Four identical open-topped vessels ride on the tray of a DNA analyser, holding buffer or rinsing water. Each needs at least 14 mL in use, and the user must see the level from the side. With 500 machines a year, that is 2000 vessels.

Datum is the tray's seat under the vessel. The seat is 18.6 mm wide, with 1.5 mm radii along its bottom edges and walls leaning out by 1°. Two low ribs, 72.2 mm apart, hold the ends. The next row is 21 mm away.

A silicone lid closes the mouth. Its rim must rest 23.5 mm above the datum, so that its top is level with the neighbouring sample plate's cover. Its plug measures 16.6 x 70.6 mm, reaches 3 mm down and must be gripped.

Four electrodes on the centre line, 9 mm apart, dip to 8 mm above the datum. As they withdraw, a plate presses the lid down with up to about 12 N. Vessels are lifted out by hand and washed in deionised water, never in solvents or an autoclave.

The liquid must be visible and 2000 are needed a year, so the vessel is injection moulded in clear polycarbonate. It only meets watery buffer and deionised water, which suit it.

The outside is 18 x 72 mm at the bottom and 23.5 mm high, set by seat and lid. A wall of about 1.4 mm leaves roughly 15.6 x 69.6 mm inside on average. Filled 15 mm deep, about two thirds, it holds 16 mL. The electrodes then dip about 8 mm into the liquid, and the surface stays about 4 mm below the lid's plug.

Inside and outside both widen upward by 1°, so the part leaves the mould and the wall stays even. The mouth comes to 16.0 x 70.0 mm, so the plug is squeezed by about 0.3 mm on each side and holds. The outer bottom edge is rounded to 2.4 mm, more than the seat's 1.5 mm, so the vessel stands on its floor and not on the seat's corners. Inside, a 1 mm radius makes rinsing easier.

CAD program (CadQuery, mm):

```python
"""Reservoir."""

import cadquery as cq

DRAFT = 1
THIN_COVE = 1
RESERVOIR = (18, 72, 23.5)

length, width, height = RESERVOIR
wall = 1.4

shape = cq.Sketch().rect(length, width).vertices().fillet(3)
cavity_shape = (
    cq.Sketch()
    .rect(length - 2 * wall, width - 2 * wall)
    .vertices()
    .fillet(3 - wall)
)

body = (
    cq.Workplane("XY")
    .placeSketch(shape)
    .extrude(height, taper=-DRAFT)
    .faces("<Z")
    .edges()
    .fillet(THIN_COVE + wall)
)
cavity = (
    cq.Workplane("XY", origin=(0, 0, wall))
    .placeSketch(cavity_shape)
    .extrude(height - wall, taper=-DRAFT)
    .faces("<Z")
    .edges()
    .fillet(THIN_COVE)
)

result = body.cut(cavity)
```
